- Middle hinge of a drone's aileron, which is 656 long and also held at both ends.
- Datum: the hinge line; forward is positive.
- Rod: 3 mm carbon, pushed through after the aileron is in place.
- Wing spar: plywood 3 thick, faces at 11 and 14 forward. It can be slotted, and carries the part.
- Aileron nose: radius 8.2 about the hinge line, with a notch 4.8 wide for this part. The part also keeps the aileron from sliding sideways.
- Travel: 22° up, 28° down.
- Air load on the aileron 17 N, of which up to 11 N comes here.
- Temperature 0 to 40 °C, no lubrication.
- Two per aircraft, so 200 a year.

With 11 N on a 3 mm rod this is a small plastic bearing. PA12 runs dry against carbon, and printing makes the eye, arm and flange in one piece.

The eye is 7 across with a 3.25 bore, which leaves almost 1.9 of wall and lets the long rod slide through. At 4 wide it bears at 11/(3 x 4) = 0.9 MPa, and has 0.4 at each side in the aileron's notch.

The arm is 7 high and goes right through the spar, up to its front face. That slot carries the vertical load. The load also tilts the bracket, with 11 x 11 = 121 N mm at the spar's rear face, and the glue under the whole flange has to hold that. Its section there is (24 x 9³ - 4 x 7³)/(6 x 9) = 299 mm³, so it is pulled at 0.4 MPa, which epoxy on roughened PA12 and plywood holds.

A flange 24 x 9 stops against the spar's rear face and sets the distance to the hinge. There is 2.8 between spar and aileron nose. The flange takes 1.6 and leaves 1.2 for the aileron to turn.

The part in CadQuery (millimetres):

```python
"""Hinge bracket. The aileron's middle hinge."""

import cadquery as cq

PLY = 3
HINGE_BORE = 3.25
BRACKET_W = 4

REAR_SPAR_AHEAD = 12.5  # from the hinge to the middle of the rear spar
BRACKET_TAB = 7

face = REAR_SPAR_AHEAD - PLY / 2
bracket = (
    cq.Workplane("YZ")
    .moveTo(0, -BRACKET_TAB / 2)
    .lineTo(face + PLY, -BRACKET_TAB / 2)
    .lineTo(face + PLY, BRACKET_TAB / 2)
    .lineTo(0, BRACKET_TAB / 2)
    .threePointArc((-BRACKET_TAB / 2, 0), (0, -BRACKET_TAB / 2))
    .close()
    .moveTo(0, 0)
    .circle(HINGE_BORE / 2)
    .extrude(BRACKET_W / 2, both=True)
    .union(cq.Workplane("XY").box(24, 1.6, 9).translate((0, face - 1.6 / 2, 0)))
)

result = bracket
```
